- The running block of a linear guide; it carries a slide's table.
- Datum: rail centreline, rail underside, block mid-length (y = 0).
- Rail: channel 40 mm wide, floor at 8, top at 23. Balls of 4.762 mm run at x ±19.7, heights 12.6 and 19.2, touching at 45 degrees.
- End caps turn the balls back 6.6 mm further in. Each has two pegs, 5.4 x 1.5 mm, at x ±7, height 15.9, round M3 screws. Grease enters between them.
- Carrier: seat at height 33; M5 screws at x ±16, y -6.5 and 21.5; 3 mm dowels at x ±16, y 7.5. Its underside drops to 24.5 for y below -13.
- A 10 mm screw turns at height 37 and needs grease. Its nut, in the carrier's deep end, reaches from y -38 to -14.
- Caps and wipers take 9.5 mm at each end, within 76 mm overall.
- Loads: 120 N down, 90 N m in pitch; 500 mm/s.
- 300 a year.

Rolling balls need hard tracks, while the bolts need a tough core, so the block is 16MnCr5: drilled and milled, case hardened with its tapped and dowel holes masked, so that no carbon makes them brittle, then ground on its top and tracks.

It is 38.8 mm wide, 0.6 mm clear of each rail wall, which leaves the tracks open to a formed wheel. At 54 mm long it holds 12 balls in each loaded row, 4.85 mm apart. The outermost ball at each end can stand in the track's flare and carry nothing, which leaves ten over 48.5 mm. In pitch the last of these see most: 6 x 90,000 / 48.5² x 4.85 / (2 x 0.707) = 790 N, to be proved by test. Each track opens by 0.02 mm near its ends, then flares at its mouths, so balls take up load gently.

Return holes of 5.2 mm run straight through. The 44 mm wide top starts at y = -12; behind that the block stays at height 24, below the carrier's deep end. A trough 2 mm deep clears the screw by 1 mm.

A 3 mm grease hole joins both caps, and a 2 mm branch rises to the screw.

The model, in CadQuery:

```python
"""Nut block. z = 0 is midway between its ball rows, 15.9 above the rail's underside."""

import math
import cadquery as cq

PITCH = {2.5: 0.45, 3: 0.5, 4: 0.7, 5: 0.8, 6: 1}  # ISO metric coarse
CORE = {2.5: 2.05, 3: 2.5, 4: 3.3, 5: 4.2, 6: 5}  # tap drills
DOWEL_D = 3
DOWEL_DEPTH = 5.5
DOWEL_PILOT = 2.8
DOWEL_PILOT_DEPTH = 6.2
TIGHT = DOWEL_D - 0.02
LEAD_IN = 0.3
UP = (0, 0, 1)
FAR = (0, 1, 0)
SIDES = (-1, 1)


def pair(x, y, z):
    """A point and its mirror image across the slide's middle."""
    return [(side * x, y, z) for side in SIDES]


RAIL_H = 23
CHANNEL_W = 40
FLOOR_T = 8
BALL_D, TRACK_R, GUIDE_GAP = 4.762, 2.5, 0.6  # the gap between block and rail leaves each track 36 degrees beyond its contact, and open to a formed wheel
GUIDE_Z, ROW_STEP = 15.9, 6.6
BALL_X, ROW_Z = (CHANNEL_W - GUIDE_GAP) / 2, [GUIDE_Z + way * ROW_STEP / 2 for way in SIDES]
TRACK_SHIFT = (TRACK_R - BALL_D / 2) / math.sqrt(2)  # each track's centre, across and in height: graded balls touch at 45 degrees, without play
TURN_R = 3.3
RETURN_D = 5.2
BLOCK_L, BLOCK_W, BLOCK_TOP_W = 54, CHANNEL_W - 2 * GUIDE_GAP, 44
CARRIER_Z = 33
BLOCK_TOP, BLOCK_STEP, BLOCK_BOTTOM = CARRIER_Z - GUIDE_Z, RAIL_H + 1 - GUIDE_Z, FLOOR_T + 0.8 - GUIDE_Z
PAD_Y, TROUGH_W, TROUGH_DEPTH = -12, 10, 2  # the block's top starts behind the nut, and has a trough under the screw
ROWS = [z - GUIDE_Z for z in ROW_Z]
BLOCK_TRACKS = [(side * (BALL_X + TRACK_SHIFT), z + way * TRACK_SHIFT) for side in SIDES for z, way in zip(ROWS, SIDES)]
BLOCK_RETURNS = [(side * (BALL_X - 2 * TURN_R), z) for side in SIDES for z in ROWS]
CROWN, CROWN_L, ENTRY, ENTRY_L = 0.02, 5, 0.2, 0.4  # each track opens toward its ends, so that a ball takes up its load gently
BLOCK_BOLT_X, BLOCK_BOLT_Y = 16, (-6.5, 21.5)
GREASE_D = 3
GREASE_OUT_D = 2
GREASE_OUT_Y = -8
CAP_SCREW_X, PEG_D, PEG_L, PEG_PLAY = 7, 5.4, 1.5, 0.1  # a hollow peg round each screw locates the cap
CAP_TAP_D, BLOCK_TAP_D, TAP_DEPTH = 3, 5, 7.5
CAP_TAPS = [((0, way, 0), pair(CAP_SCREW_X, way * BLOCK_L / 2, 0)) for way in SIDES]  # way: out of the face; then the mouths


def block_bolts(z):
    return [p for y in BLOCK_BOLT_Y for p in pair(BLOCK_BOLT_X, y, z)]


def block_dowels(z):
    return pair(BLOCK_BOLT_X, sum(BLOCK_BOLT_Y) / 2, z)


def track_profile():
    """(radius, y) along a track of the block."""
    half = [(TRACK_R, BLOCK_L / 2 - CROWN_L), (TRACK_R + CROWN, BLOCK_L / 2 - ENTRY_L), (TRACK_R + ENTRY, BLOCK_L / 2)]
    return [(r, -y) for r, y in reversed(half)] + half


def turned(profile):
    """The solid of revolution of (radius, z) points."""
    return cq.Workplane("XZ").polyline(profile).close().revolve(360, (0, 0), (0, 1)).val()


def drill_point(d):
    return d / 2 / math.tan(math.radians(59))


def holes(body, way, points, steps, lead_in=0, point=False):
    """Cuts a stepped hole, [(diameter, depth), ...], into the body at each point."""
    profile, top = [(0, 0)], 0
    for d, depth in steps:
        profile += [(d / 2 + lead_in, 0), (d / 2, -lead_in)] if lead_in and not top else [(d / 2, -top)]
        profile.append((d / 2, -depth))
        top = depth
    tool = turned(profile + [(0, -top - point * drill_point(steps[-1][0]))])
    for mouth in points:
        body = body.cut(tool.moved(cq.Plane(mouth, normal=way).location))
    return body


def drill_depth(d, depth):
    return depth + 3 * PITCH[d]


def tap_blind(body, way, points, d, depth):
    return holes(body, way, points, [(d, depth), (CORE[d], drill_depth(d, depth))], point=True)


def dowel_holes(body, way, points, fit):
    return holes(body, way, points, [(fit, DOWEL_DEPTH), (DOWEL_PILOT, DOWEL_PILOT_DEPTH)], LEAD_IN, point=True)


track = turned([(0, -BLOCK_L / 2), *track_profile(), (0, BLOCK_L / 2)])
block = (
    cq.Workplane("XZ", origin=(0, BLOCK_L / 2, 0))
    .moveTo(0, (BLOCK_BOTTOM + BLOCK_STEP) / 2)
    .rect(BLOCK_W, BLOCK_STEP - BLOCK_BOTTOM)
    .extrude(BLOCK_L)
    # the top, on which the carrier sits
    .moveTo(0, (BLOCK_STEP + BLOCK_TOP) / 2)
    .rect(BLOCK_TOP_W, BLOCK_TOP - BLOCK_STEP)
    .extrude(BLOCK_L / 2 - PAD_Y)
    .moveTo(0, BLOCK_TOP)
    .rect(TROUGH_W, 2 * TROUGH_DEPTH)
    .cutBlind(BLOCK_L)
)
for x, z in BLOCK_TRACKS:
    block = block.cut(track.moved(cq.Plane((x, 0, z), xDir=(-x, 0, 0), normal=FAR).location))
block = block.pushPoints(BLOCK_RETURNS).circle(RETURN_D / 2).cutBlind(BLOCK_L)
block = tap_blind(block, UP, block_bolts(BLOCK_TOP), BLOCK_TAP_D, TAP_DEPTH)
for way, mouths in CAP_TAPS:
    block = tap_blind(block, way, mouths, CAP_TAP_D, TAP_DEPTH)
    block = holes(block, way, mouths, [(PEG_D + PEG_PLAY, PEG_L + LEAD_IN)])
block = dowel_holes(block, UP, block_dowels(BLOCK_TOP), TIGHT)
# grease runs from the near cap to the far one, and up onto the screw, where the nut's open end takes it in on the way out
block = holes(block, FAR, [(0, BLOCK_L / 2, 0)], [(GREASE_D, BLOCK_L)])
block = holes(block, UP, [(0, GREASE_OUT_Y, BLOCK_TOP)], [(GREASE_OUT_D, BLOCK_TOP)])

result = block
```
